Inside a wheel gearbox, this shaft passes the torque from an 80-tooth wheel on to the output gear. It runs in two 608 bearings (8 × 22 × 7) that slide into 7 mm deep pockets, whose floors lie 38.4 mm apart. Measured from the lid-side floor, the 80-tooth wheel occupies 8.4 to 16.4 mm. It is steel, 8 wide, bored 12.00, and about 54 mm across its tooth roots. The output gear's teeth lie from 17.9 to 29.9: 72 teeth of module 1.25, shifted by -0.35, at a centre distance of 52.5. The shaft must turn six times as fast as that gear, up to 375 rpm, and carry 12 N m at peak in both directions, in grease. Yearly need: 1,200.

Six to one against 72 teeth means 12 teeth, cut into the shaft itself because a separate pinion this small would have less than 0.4 mm of wall round a 12 mm shaft. They have a shift of +0.35; below about 0.30 the hob would undercut them. The shaft is turned and hobbed from 16MnCr5, case-hardened, and ground at the journals.

The 80-tooth wheel is pressed on a 12.04 mm seat up to the pinion's end. With 0.04 of interference the pressure is about 330 MPa, which holds over 60 N m at a friction of 0.12, so it needs no key.

The bearings press on 8.005 mm journals. The set is 38.1 long, so it floats by 0.3 between the pocket floors and never binds. Small undercuts at the shoulders give the grinding wheel room. At the one beside the pinion the shaft is 7 mm thick and sees about 130 MPa in bending at peak.

The part in CadQuery (millimetres):

```python
"""Layshaft. It lies along z, with the lid-side pocket floor at z = -7.4 and the output end toward +z."""

import math
import cadquery as cq

CASE_FLOOR = 24
GASKET_T = 0.4
SECOND = dict(module=1.25, pinion=12, shift=0.35)
BACKLASH = 0.06
LAY_TEETH_Z = (9, 23)
LAY_SEAT_D = 12
LAY_FLOAT = 0.3
PRESS = 0.04
SMALL_BEARING = (8, 22, 7)
LAY_JOURNAL_D = SMALL_BEARING[0] + 0.005
UNDERCUT_W, UNDERCUT_R = 1.2, 0.5  # at the layshaft's shoulders, for the quench and the grinding wheel


def polar(r, angle):
    return r * math.cos(math.radians(angle)), r * math.sin(math.radians(angle))


def pinion(stage, z0, z1):
    """Involute teeth of 20 degrees, the first on +x, from z0 to z1."""
    m, z, shift = stage["module"], stage["pinion"], stage["shift"]
    pressure = math.radians(20)
    base, root = m * z / 2 * math.cos(pressure), m * (z / 2 - 1.25 + shift)
    tip = m * (z + 2 + 2 * shift) / 2

    def half(r):
        roll = math.acos(min(base / r, 1))
        return math.degrees((math.pi / 2 + 2 * shift * math.tan(pressure) - BACKLASH / m) / z + math.tan(pressure) - pressure - math.tan(roll) + roll)

    flank = (base, (base + tip) / 2, tip)
    teeth = cq.Workplane("XY", origin=(0, 0, z0)).moveTo(*polar(root, -half(base)))
    for k in range(z):
        a = 360 * k / z
        up, down = [polar(r, a - half(r)) for r in flank], [polar(r, a + half(r)) for r in flank[::-1]]
        if k:
            teeth = teeth.lineTo(*polar(root, a - half(base)))
        teeth = (
            teeth.lineTo(*up[0])
            .threePointArc(up[1], up[2])
            .lineTo(*down[0])
            .threePointArc(down[1], down[2])
            .lineTo(*polar(root, a + half(base)))
        )
    return teeth.close().extrude(z1 - z0)


def layshaft_outline(tip):
    r, wide = LAY_JOURNAL_D / 2, SMALL_BEARING[2]
    a, b, seat = -GASKET_T, CASE_FLOOR - LAY_FLOAT, (LAY_SEAT_D + PRESS) / 2
    return [(0, a - wide), (r - 0.5, a - wide), (r, a - wide + 0.5), (r, a), (seat - 0.4, a), (seat, a + 1), (seat, LAY_TEETH_Z[0]), (tip, LAY_TEETH_Z[0]), (tip, LAY_TEETH_Z[1]),
            (5.5, LAY_TEETH_Z[1]), (5.5, b), (r, b), (r, b + wide - 0.5), (r - 0.5, b + wide), (0, b + wide)]


UNDERCUTS, UNDERCUT_FLOOR = (-GASKET_T - UNDERCUT_W, CASE_FLOOR - LAY_FLOAT), SMALL_BEARING[0] / 2 - UNDERCUT_R

mouth = SMALL_BEARING[0] / 2 + 0.2

shaft = cq.Workplane("XZ").polyline(layshaft_outline(6.35)).close().revolve(360, (0, 0), (0, 1))
for z in UNDERCUTS:
    groove = (
        cq.Workplane("XZ")
        .moveTo(mouth, z)
        .lineTo(UNDERCUT_FLOOR + UNDERCUT_R, z)
        .tangentArcPoint((UNDERCUT_FLOOR, z + UNDERCUT_R), relative=False)
        .lineTo(UNDERCUT_FLOOR, z + UNDERCUT_W - UNDERCUT_R)
        .tangentArcPoint((UNDERCUT_FLOOR + UNDERCUT_R, z + UNDERCUT_W), relative=False)
        .lineTo(mouth, z + UNDERCUT_W)
        .close()
        .revolve(360, (0, 0), (0, 1))
    )
    shaft = shaft.cut(groove)

result = shaft.union(pinion(SECOND, *LAY_TEETH_Z))
```
